A shaft carries the moving electrode of a vacuum capacitor through 21 mm. Its lower end is in vacuum, the rest in air inside a bellows. Heights are from the lower end.

- Electrode carrier: 18 mm hole, 2 mm thick, from 0 to 2 mm.
- Bellows cuff: 22 mm bore, 2.5 mm long, from 2 mm up.
- Guide: 14 mm bore, 38 mm long, spanning 32.8 to 70.8 mm at the lowest position and 11.8 to 49.8 mm at the highest.
- Anti-turn key in the guide: 3 mm wide, reaching in to 5.95 mm from the axis, passing over 35.8 to 68.8 mm.
- Nut: M10 × 1, 13 mm long, head seated at 70.8 mm. An M6 screw passes through it down to 41.8 mm.
- A fixed boss, 12 mm in diameter, rises to 6.7 mm at the lowest position, at 12 kV peak; keep 1.2 mm away.
- Loads: 120 N axial, 0.3 N m. Furnace joining at about 800 °C.
- 3,000 a year.

After the furnace, copper would be too soft for a sliding shaft, so I use 304L, turned and then ground to 13.97 mm for 0.03 mm of play in the guide.

The lower end has two spigots: 17.97 mm for the carrier and 21.94 mm for the cuff, the latter with a 0.06 mm braze gap. A 15 mm recess, 8.5 mm deep, goes over the fixed boss with 1.5 mm at the side and 1.8 mm above. The shaft is thickened to 19 mm up to 10.5 mm, which leaves 2 mm of wall round the recess above the carrier and still stops 1.3 mm short of the guide.

From the top, a 9 mm bore runs down to 39.8 mm, 2 mm beyond the screw's tip. Between bore and recess the shaft is solid, so it seals. The keyway is 3.06 mm wide and runs 38 mm down from the top, 3 mm past the key's lowest reach. At 1.2 mm deep it leaves 0.8 mm over the M10 thread.

The model, in build123d:

```python
"""Shaft, upright. z = 0 is its upper end; the lower end, from which the brief counts heights, is at z = -70.8."""

from build123d import *

BRAZE_GAP, PILOT_PLAY = 0.06, 0.03  # on the diameter; the closer fit centres the electrodes
EDGE, FIELD_R = 0.3, 1  # broken edges; rounded ones in the electric field
BASE_H = 3
TABLE_H = 5
TERMINAL_HEAD_H = 3.9
LOWER_H = 30
UPPER_H = 31
INSULATOR_H = 25.5
RING_T = 0.3
PLATE_T = 2  # thick enough to tap M4
STROKE, LIFT = 21, 10.5
CANS = 9
CAN_T = 0.3
GAP = 0.48
CORE_D = 36
OVERLAP, TIP_GAP = 21.5, 1.5  # at most capacitance
CAN_D = {n: CORE_D + 2 * n * (GAP + CAN_T) for n in range(1, CANS + 1)}
CAN_H = {n: OVERLAP + TIP_GAP + (n + 1) // 2 * CAN_T for n in CAN_D}  # the bottoms lie on each other, the rims are level
WELL_FLOOR = 2
SOCKET_D = 18
BELLOWS_BORE = 22
CUFF_L = 2.5
SPIGOT_D = BELLOWS_BORE - BRAZE_GAP  # on neck and shaft, for the bellows' cuffs
NECK_FLOOR = 2
GUIDE_BORE = 14
GUIDE_PLAY = 0.03
GUIDE_FLANGE_H = 2
KEYWAY_W = 3.06
KEYWAY_DEPTH = 1.2
KEYWAY_L = 38
SHAFT_D = GUIDE_BORE - GUIDE_PLAY
SHAFT_TAP, SHAFT_DRILL = 15, 31
BELL_D, BELL_H, RECESS_D, RECESS_H = 19, 10.5, 15, 8.5  # the shaft's end goes over the terminal's boss
NUT_HEAD_H = 3
NUT_M = 10
PITCH = 1
LEDGE_Z = 7
STOP_Z = GUIDE_FLANGE_H + LEDGE_Z - NUT_HEAD_H - STROKE
Z_BASE = TERMINAL_HEAD_H
Z_LOWER = Z_BASE + BASE_H
Z_TABLE = Z_BASE + TABLE_H
Z_INSULATOR = Z_LOWER + LOWER_H + RING_T
Z_UPPER = Z_INSULATOR + INSULATOR_H + RING_T
Z_PLATE = Z_UPPER + UPPER_H
Z_NECK = Z_PLATE + PLATE_T
Z_FIXED = Z_TABLE + CAN_T + CAN_H[CANS]
Z_MOVING = Z_FIXED - OVERLAP + LIFT
Z_GUIDE = Z_NECK + NECK_FLOOR
Z_NUT = Z_GUIDE + STOP_Z + LIFT
SHAFT_L = Z_NUT - Z_MOVING
UP = (Align.CENTER, Align.CENTER, Align.MIN)
CUT = Mode.SUBTRACT


def rod(d, z0, z1, mode=Mode.ADD):
    """A cylinder on the axis, from z0 up to z1."""
    with Locations((0, 0, z0)):
        Cylinder(d / 2, z1 - z0, align=UP, mode=mode)


def rims(body, *places):
    """The round edges at these (diameter, height)."""
    circles = body.edges().filter_by(GeomType.CIRCLE)
    return [e for e in circles for d, z in places if abs(2 * e.radius - d) < 0.1 and (e.arc_center - Vector(0, 0, z)).length < 0.01]


shoulder = WELL_FLOOR - SHAFT_L
with BuildPart() as shaft:
    rod(SOCKET_D - PILOT_PLAY, -SHAFT_L, shoulder)
    rod(SPIGOT_D, shoulder, shoulder + CUFF_L)
    rod(BELL_D, shoulder, BELL_H - SHAFT_L)
    rod(SHAFT_D, shoulder, 0)
    chamfer(rims(shaft, (SHAFT_D, 0), (SPIGOT_D, shoulder + CUFF_L)), EDGE)
    rod(RECESS_D, -SHAFT_L, RECESS_H - SHAFT_L, CUT)
    fillet(rims(shaft, (RECESS_D, -SHAFT_L)), FIELD_R)
    rod(NUT_M, -SHAFT_TAP, 0, CUT)
    rod(NUT_M - PITCH, -SHAFT_DRILL, 0, CUT)
    with BuildSketch(Plane.YZ.offset(GUIDE_BORE / 2)):
        SlotOverall(2 * KEYWAY_L, KEYWAY_W, rotation=90)
    extrude(amount=-KEYWAY_DEPTH, mode=CUT)

result = shaft.part
```
